The turret of a small robot arm turns on two ball bearings, 40 × 52 × 7 mm, stacked on a vertical spindle. This part keeps their outer rings apart.

- The outer rings stand 6.0 mm apart in a housing bored to 52 mm.
- Their side faces run from 47.8 to 52 mm diameter. Inner rings and shields must stay free.
- Housing and turret floor clamp the stack with up to 9 kN.
- An M4 set screw in the spindle is put in and tightened from outside, radially, at the middle of the gap. It comes through a 4.5 mm hole in the housing and must pass this part.
- Indoors, −10 to 50 °C.
- 1,000 a year.

The part is a plain ring under pure compression, so I turn it from aluminium 6061 tube and face it to 6 mm.

The outside is 51.9 mm, which drops into the 52 mm housing with 0.05 mm a side. The bore is 48.5 mm, so the ring touches the outer rings only. That leaves a 1.7 mm wall and about 260 mm² at the weakest section. 9 kN gives 35 MPa there, far below what the alloy stands.

The set screw needs one way through the wall. A 4.3 mm radial hole at mid-height lets an M4 screw and its key pass, with 0.85 mm of ring left above and below. It is drilled in a jig. The ring can turn in the housing, so whoever assembles it must line the hole up with the housing's and hold it there until the stack is clamped.

CAD program (CadQuery, mm):

```python
"""Outer spacer."""

import math
import cadquery as cq

SLEW_OD = 52
SLEW_GAP = 6
SLEW_OUTER_LAND = 48.5
SPINDLE_SET_TURN = 112.5
SET_WAY = 4.3


def polar(radius, angle):
    return (radius * math.cos(math.radians(angle)), radius * math.sin(math.radians(angle)))


def radial(radius, z):
    """The place of a hole that enters at that radius, in line with the spindle's set screw."""
    return cq.Plane(
        origin=(*polar(radius, SPINDLE_SET_TURN), z),
        xDir=(0, 0, 1),
        normal=(*polar(1, SPINDLE_SET_TURN), 0),
    )


def make_sleeve(d, bore, length):
    return cq.Workplane("XY").circle(d / 2).circle(bore / 2).extrude(length)


OUTER_SPACER = (SLEW_OD - 0.1, SLEW_OUTER_LAND, SLEW_GAP)

set_way = (
    cq.Workplane(radial(SLEW_OD / 2, SLEW_GAP / 2))
    .circle(SET_WAY / 2)
    .extrude(-SLEW_OD / 2)
)

result = make_sleeve(*OUTER_SPACER).cut(set_way)
```
